A powered knee moves the lower leg through an aluminium shell beside the calf. This is the soft layer between them.

Distances run down from the knee's axis.
- Shell, inside: 44 mm flat at the link, then rounds of 49 mm radius through 75 deg to front and rear. It reaches from 50 to 214 mm at the link and from 57 to 166 mm at its ends.
- Four screw heads lie flush in the shell at 92 and 184 mm. Staff must be able to reach them.
- On the far side a flap, from 62 to 150 mm, closes the cuff.
- Calves from 355 to 430 mm round.
- Worst push: 680 N to front or rear, 120 mm down, from 82 N m at the knee.
- Changed between patients. 200 a year.

The pad goes almost all the way round, so the leg meets foam wherever the drive pushes. It is 8 mm thick. Closed, it leaves an oval of about 346 mm round; on a larger calf it opens on the far side, where the flap bridges the gap.

It is cut flat, 363 mm long, and wrapped into the shell, so no foam mould is needed. Beside the link it is 166 mm tall and covers the shell's edges by 1 mm. Toward both ends it narrows to 94 mm, just more than the flap's 88.

At the front about 110 mm of height remains. If shell and flap share the push over an 82 mm width, 680 N presses with some 75 kPa. That is firm and only for moments, but needs trying on wearers.

There are no holes over the screws. The pad is held by peel-off tape and lifts away, which also serves the change between patients.

The model, in build123d:

```python
"""Shank pad. z points up from the knee's axis, so distances down from it are negative; x points from the oval's centre to the link."""

import math
from build123d import *

CUFFS = {"Thigh": dict(r=77, strap=138, pad=(49, 207, 88, 192, 150), flap=(96, 188), shell=(50, 205, 68, 198), buckle=32, tail=255),
         "Shank": dict(r=60, strap=120, pad=(49, 215, 58, 152, 104), flap=(62, 150), shell=(50, 214, 57, 166), buckle=52, tail=125)}
PAD_T = 8
SHELL_T = 4
FLAP_T = 4
BINDING_T = 1
WEBBING_T = 1.5
CUFF_FLAT, CUFF_LEVEL = 22, 52  # half the flat at the link, and half the tall part


def sin(degrees):
    return math.sin(math.radians(degrees))


def cos(degrees):
    return math.cos(math.radians(degrees))


def outline(*corners):
    """A face from corners (x, y) or (x, y, radius)."""
    points, runs = [Vector(c[0], c[1]) for c in corners], []
    for k, corner in enumerate(corners):
        p, radius = points[k], corner[2] if len(corner) > 2 else 0
        a, b = (points[k - 1] - p).normalized(), (points[(k + 1) % len(points)] - p).normalized()
        half = a.get_angle(b) / 2
        back = radius * cos(half) / sin(half)
        runs.append((p + a * back, p + (a + b).normalized() * (radius / sin(half) - radius), p + b * back) if radius else (p,))
    edges = []
    for run, following in zip(runs, runs[1:] + runs[:1]):
        edges += [Edge.make_three_point_arc(*run)] if len(run) > 1 else []
        edges += [Edge.make_line(run[-1], following[0])] if (run[-1] - following[0]).length > 1e-6 else []
    face = Face(Wire(edges))
    return face if face.normal_at().Z > 0 else -face


def oblong(x0, x1, y0, y1, radius=0):
    return outline((x0, y0, radius), (x1, y0, radius), (x1, y1, radius), (x0, y1, radius))


class Course:
    """The middle line of a bent strip in the xy plane: straights (length) and arcs (radius, degrees to the left)."""

    def __init__(self, start, heading, *legs):
        self.start, self.heading = Vector(*start), heading
        self.legs = [(leg[0] * math.radians(abs(leg[1])), *leg) if isinstance(leg, tuple) else (leg, 0, 0) for leg in legs]
        self.length = sum(leg[0] for leg in self.legs)

    def at(self, s, left=0, z=0):
        p, heading = self.start, self.heading
        for k, (length, radius, turn) in enumerate(self.legs):
            run = s if k == len(self.legs) - 1 else min(s, length)
            swing, r = turn * run / length, math.copysign(radius, turn)
            p += Vector(sin(heading + swing) - sin(heading), cos(heading) - cos(heading + swing)) * r if turn else Vector(cos(heading), sin(heading)) * run
            heading, s = heading + swing, s - run
            if s <= 0:
                break
        return p + Vector(-sin(heading) * left, cos(heading) * left, z)

    def plan(self, thickness):
        edges, s, t = [], 0, thickness / 2
        for length, _, turn in self.legs:
            for left in (-t, t):
                a, m, b = (self.at(s + length * f, left) for f in (0, 0.5, 1))
                edges.append(Edge.make_three_point_arc(a, m, b) if turn else Edge.make_line(a, b))
            s += length
        return Face(Wire.combine(edges + [Edge.make_line(self.at(e, -t), self.at(e, t)) for e in (0, s)])[0])

    def wall(self, wire, thickness):
        """The cut edge that a wire of the flat pattern (length, z) makes in the bent strip."""
        faces = []
        for edge in wire.edges():
            count = max(4, int(edge.length / 4))
            flat = [edge.position_at(k / count) for k in range(count + 1)]
            rails = [Edge.make_spline([self.at(p.X, left, p.Y) for p in flat], parameters=list(range(count + 1))) for left in (-thickness, thickness)]
            faces.append(Face.make_surface_from_curves(*rails))
        return Shell(faces)


class Strip:
    """Sheet of one thickness along a course: between two heights, or cut to a flat pattern."""

    def __init__(self, course, thickness, pattern):
        self.course, self.thickness = course, thickness
        self.plain = isinstance(pattern, tuple)
        self.pattern = oblong(0, course.length, *pattern) if self.plain else pattern

    def solid(self):
        box, spare = self.pattern.bounding_box(), 0 if self.plain else 2
        blank = Solid.extrude(self.course.plan(self.thickness).moved(Pos(0, 0, box.min.Y - spare)), (0, 0, box.size.Y + 2 * spare))
        if self.plain:
            return blank
        area = 0
        for wire in [self.pattern.outer_wire(), *self.pattern.inner_wires()]:
            area = abs(area - Face(wire).area)
            blank = min(blank.split(self.course.wall(wire, self.thickness), keep=Keep.ALL), key=lambda p: abs(p.volume - area * self.thickness))
        return blank


def cuff_radius(limb, layer):
    """To the middle of a layer, counted from the outside."""
    radius = CUFFS[limb]["r"] - 0.5
    for name, thick in (("strap", WEBBING_T), ("binding", BINDING_T), ("flap", FLAP_T), ("shell", SHELL_T), ("pad", PAD_T)):
        if name == layer:
            return radius - thick / 2
        radius -= thick


def saddle_pattern(length, top, bottom, top_end, bottom_end, reach=None):
    """Tall in the middle, where the link is, and lower toward both ends, or from reach on."""
    edge = lambda middle, end: [(CUFF_LEVEL, -middle, 20), *([(reach, -end, 20)] if reach else []), (length / 2 - 3, -end, 14)]
    half = edge(bottom, bottom_end) + edge(top, top_end)[::-1]
    return outline(*[(length / 2 + s, z, r) for s, z, r in half], *[(length / 2 - s, z, r) for s, z, r in half[::-1]])


def cuff_pad(limb):
    """Opens on the side away from the link."""
    radius = cuff_radius(limb, "pad")
    course = Course((-radius, -1), -90, CUFF_FLAT - 1, (radius, 180), 2 * CUFF_FLAT, (radius, 180), CUFF_FLAT - 1)
    return Strip(course, PAD_T, saddle_pattern(course.length, *CUFFS[limb]["pad"]))


def point(frame, *p):
    return [round(v, 3) for v in (frame * Pos(*p)).position]


def way(frame, direction):
    return [round(v, 6) for v in (frame * Pos(*direction)).position - frame.position]


def run(body, frame, *points):
    """Points of a cable on one body: a place and a direction in the frame."""
    return [[body, point(frame, *p), way(frame, Vector(*to).normalized())] for p, to in points]


strip = cuff_pad("Shank")

with BuildPart() as piece:
    add(strip.solid())

result = piece.part
```
